Two of the four rotors on a 62 g toy drone turn clockwise, seen from above, and need this propeller: 400,000 a year, each lifting 15.5 g in hover and about 23 g flat out, at up to 43,000 rpm. With heights above the fixed cap over the motor, the plain 0.8 mm steel shaft ends at 5.1 mm, and the guard ring round it has a 46 mm bore from 1 mm below the cap to 3 mm above, then flares out to its rim at 6.8 mm. It is pushed on by hand, must come off for replacement, will strike furniture, and must be told at a glance from the propeller of the other hand.

Polypropylene bends when a blade strikes something, and its low density keeps the pull on the root small. A blade of about 0.056 g, centred 11 mm out, pulls with 12 N at 43,000 rpm. On a root of some 2.6 mm² that is 5 MPa.

The two blades reach 40.7 mm across, 2.6 mm clear of the ring. They are widest, 6.8 mm, at 9 mm radius, and their pitch falls from 32° at the root to 15° at the tip, where the air meets them faster.

The bore is 0.75 mm and grips the last 3 mm of the shaft. It ends at the shaft's tip, which stops the hub 0.6 mm above the cap; a 0.4 mm vent lets the air out. The hub is cored to keep its walls thin. The gate is a ring round the vent, so both blades fill alike. One pip on each blade marks this hand.

The part in CadQuery (millimetres):

```python
"""Propeller CW, drawn about the shaft's axis: z = 0 is the ground under the drone's feet, and the top of the motor's cap lies at z = 21.7."""

import math
import cadquery as cq

MOTOR_L = 16.0
SHAFT_L = 6.0
MOTOR_Z = 4.8
MOTOR_TOP = MOTOR_Z + MOTOR_L
SHAFT_TOP = MOTOR_TOP + SHAFT_L
HUB_D, HUB_Z, HUB_TOP, HUB_BORE = 6.8, 22.3, 27.5, 0.75
HUB_GATE_D, HUB_VENT_D = 1.7, 0.4
PIPS, PIP_R, PIP_H = {-1: (7.5,), 1: (7.5, 9.0)}, 0.5, 0.15  # radii of the pips on each blade, by hand: -1 turns clockwise
BLADE_Z = 24.3
BLADE = [(2.7, 3.0, 32, 0.9, 0), (5.5, 5.2, 32, 0.85, -0.3), (9, 6.8, 26, 0.8, -0.6), (13, 6.4, 21, 0.8, -0.4), (17, 4.6, 17, 0.75, 0), (20.3, 2.6, 15, 0.75, 0.3)]


def turned(points):
    """A profile of (r, z) points, revolved about the upright axis."""
    return cq.Workplane("XZ").polyline(points).close().revolve(360, (0, 0), (0, 1))


def pip(at, normal):
    """A low round pip on a face."""
    return cq.Solid.makeSphere(PIP_R, at - normal.normalized() * (PIP_R - PIP_H), normal, -90, 90, 360)


def blade_top(blade, r):
    """The point on top of the blade at radius r, and the face's normal there."""
    line = cq.Edge.makeLine(cq.Vector(r, 0, HUB_TOP), cq.Vector(r, 0, HUB_Z - 1))
    at = max(line.intersect(blade).Vertices(), key=lambda v: v.Z).Center()
    face = blade.facesIntersectedByLine((r, 0, HUB_TOP), (0, 0, -1))[0]
    return at, face.normalAt(at)


def blade_chord(r, chord, angle, thickness, sweep, hand):
    """Trailing and leading edge of a blade's section; hand 1 turns anticlockwise."""
    along = cq.Vector(0, hand * math.cos(math.radians(angle)), math.sin(math.radians(angle)))
    return [cq.Vector(r, 0, BLADE_Z) + along * (sweep + k * chord / 2) for k in (-1, 1)]


def blade_section(row, hand):
    trail, lead = blade_chord(*row, hand)
    land, thick, mid = cq.Vector(0, 0, 0.25), cq.Vector(0, 0, row[3] / math.cos(math.radians(row[2]))), (trail + lead) * 0.5
    return cq.Wire.assembleEdges([
        cq.Edge.makeThreePointArc(trail + land, mid + thick * 0.85, lead + land),
        cq.Edge.makeLine(lead + land, lead - land),
        cq.Edge.makeThreePointArc(lead - land, mid - thick * 0.15, trail - land),
        cq.Edge.makeLine(trail - land, trail + land),
    ])


hand = -1

r = HUB_D / 2
prop = (
    cq.Workplane("XZ")
    .moveTo(0, HUB_Z)
    .lineTo(r - 0.55, HUB_Z)
    .lineTo(r - 0.1, HUB_Z + 0.5)
    .lineTo(r, HUB_Z + 0.9)
    .lineTo(r, HUB_TOP - r + 0.7)
    .ellipseArc(r, r - 0.7, 0, 90)
    .close()
    .revolve(360, (0, 0), (0, 1))
)
gate = cq.Workplane(origin=(0, 0, HUB_TOP - 0.5)).circle(HUB_GATE_D / 2).extrude(0.5)
prop = prop.union(gate)  # land of the ring gate

loft = cq.Solid.makeLoft([blade_section(row, hand) for row in BLADE])
blade = cq.Workplane(obj=loft)
for pip_r in PIPS[hand]:
    blade = blade.union(cq.Workplane(obj=pip(*blade_top(loft, pip_r))))
prop = prop.union(blade).union(blade.rotate((0, 0, 0), (0, 0, 1), 180))

prop = prop.cut(turned([(1.1, HUB_Z - 0.1), (r - 1.2, HUB_Z - 0.1), (r - 1.25, HUB_TOP - 2.3), (r - 1.6, HUB_TOP - 1.8), (1.18, HUB_TOP - 1.8)]))  # cored out
# The bore grips the last 3 mm of the 0.8 mm shaft, whose tip stops the hub clear of the cap; a vent goes on to the top
prop = prop.cut(turned([(0, HUB_Z - 0.1), (0.7, HUB_Z - 0.1), (0.45, HUB_Z + 0.3), (0.44, SHAFT_TOP - 3.2), (HUB_BORE / 2, SHAFT_TOP - 3), (HUB_BORE / 2, SHAFT_TOP), (HUB_VENT_D / 2, SHAFT_TOP),
                        (HUB_VENT_D / 2, HUB_TOP + 0.1), (0, HUB_TOP + 0.1)]))
prop = prop.cut(cq.Workplane(origin=(0, hand * 1.6, HUB_TOP)).circle(0.5).extrude(-0.75))  # dimple

result = prop
```
